- Holds the foot bearing of a vertical 10 mm shaft, under a plate. Datum: the plate's underside, on the shaft's axis.
- Plate: a recess 44 mm across and 2 mm deep. Four M3 screws come down through it on a 25.4 mm square and reach 12 mm past the recess.
- Bearing, 8 × 22 × 7 mm: from 52 to 59 mm below the datum.
- A nut and spacer on the shaft fill 6 mm under the bearing. The nut is tightened with a socket from below.
- Encoder, 56 mm across: its mounting face is 66 mm below the datum, with two M2.5 screws 32.5 mm apart. Its disc rides on the shaft and tolerates 0.25 mm of axial shift.
- Loads: about 40 N down, 77 N sideways.
- Dry room; 60 a year.

Everything lies on one axis, so the part is turned from 6061, with the screw holes drilled afterwards. It is 68 mm long, and its top 2 mm centre it in the plate.

The nut must be reached from below, so the bearing goes in from below too. A 14 mm deep seat ends on a 3 mm web. The shaft's weight therefore pushes the bearing away from its shoulder. An N7 fit is meant to hold it there, and a circlip groove 23 mm across backs it up. The encoder's 0.25 mm depends on that grip, so the seat has its own limits, 21.972 to 21.993 mm. They do not secure it alone: a bearing at its lower limit, 21.991 mm, is 0.002 mm loose in the widest seat. It could then sink onto the circlip, by 0.1 mm at nominal sizes and by 0.28 mm with a bearing 0.12 mm narrow and a circlip 0.06 mm thin. The outer ring is therefore bonded into the seat with a medium-strength retaining compound, which still lets a worn bearing be pressed out. It goes thinly on the ring, not in the bore, so that the surplus stays at the mouth of the seat and can be wiped off before it reaches the balls. The housing stands upside down while it cures, with the bearing against the web.

Above the web the bore opens to 30 mm, which saves weight and leaves a 7 mm ring for the four M3 threads, 13 mm deep. The lower face is solid out to the rim and takes the encoder's two M2.5 threads. Lead-ins guide the bearing.

The part in CadQuery (millimetres):

```python
"""Bearing housing. z = 0 is its lower face, 66 mm below the datum; z points up."""

import cadquery as cq

COARSE = {2.5: 0.45, 3: 0.5, 4: 0.7, 5: 0.8, 6: 1}
HOUSING_THREAD = 13
ENCODER_THREAD = 6.5
LEAD_IN = 0.4
FOOT_BEARING = (8, 22, 7)  # 608
LIP = 2  # width of the shoulder behind an outer ring
FOOT_SEAT = FOOT_BEARING[1] - 0.015  # N7
HOUSING_D, HOUSING_L, HOUSING_PITCH = 44, 68, 25.4
HOUSING_BORE = 30
NUT_ROOM = 7
SEAT_WALL = 3
CLIP_GROOVE = 23
CLIP_W = 1.1
SEAT_TOP = NUT_ROOM + FOOT_BEARING[2]
SLIP_FIT = 0.02
ENCODER_PITCH = 32.5


def tapped_hole(places, size, depth):
    """A blind thread, drilled three pitches deeper."""
    return places.cboreHole(size - COARSE[size], size, depth, depth + 3 * COARSE[size])


def seat(place, diameter, depth):
    """A bore with a lead-in."""
    return place.cskHole(diameter, diameter + 2 * LEAD_IN, 90, depth)


ENCODER_HOLES = [(0, -ENCODER_PITCH / 2), (0, ENCODER_PITCH / 2)]

housing = (
    cq.Workplane("XY")
    .circle(HOUSING_D / 2 - SLIP_FIT)
    .extrude(HOUSING_L)
    .faces("<Z or >Z")
    .edges()
    .chamfer(LEAD_IN)
)
housing = seat(housing.faces(">Z").workplane(), HOUSING_BORE, HOUSING_L - SEAT_TOP - SEAT_WALL)
# bearing, circlip and the nut's socket spanner go in from below; retaining compound bonds the outer ring
housing = seat(housing.faces("<Z").workplane(), FOOT_SEAT, SEAT_TOP)
housing = housing.cut(
    cq.Workplane("XY", origin=(0, 0, NUT_ROOM)).circle(CLIP_GROOVE / 2).extrude(-CLIP_W)
)
housing = housing.faces(">Z").workplane().hole(FOOT_BEARING[1] - 2 * LIP)
housing = tapped_hole(
    housing.faces(">Z").workplane().rarray(HOUSING_PITCH, HOUSING_PITCH, 2, 2), 3, HOUSING_THREAD
)
housing = tapped_hole(
    housing.faces("<Z").workplane().pushPoints(ENCODER_HOLES), 2.5, ENCODER_THREAD
)

result = housing
```
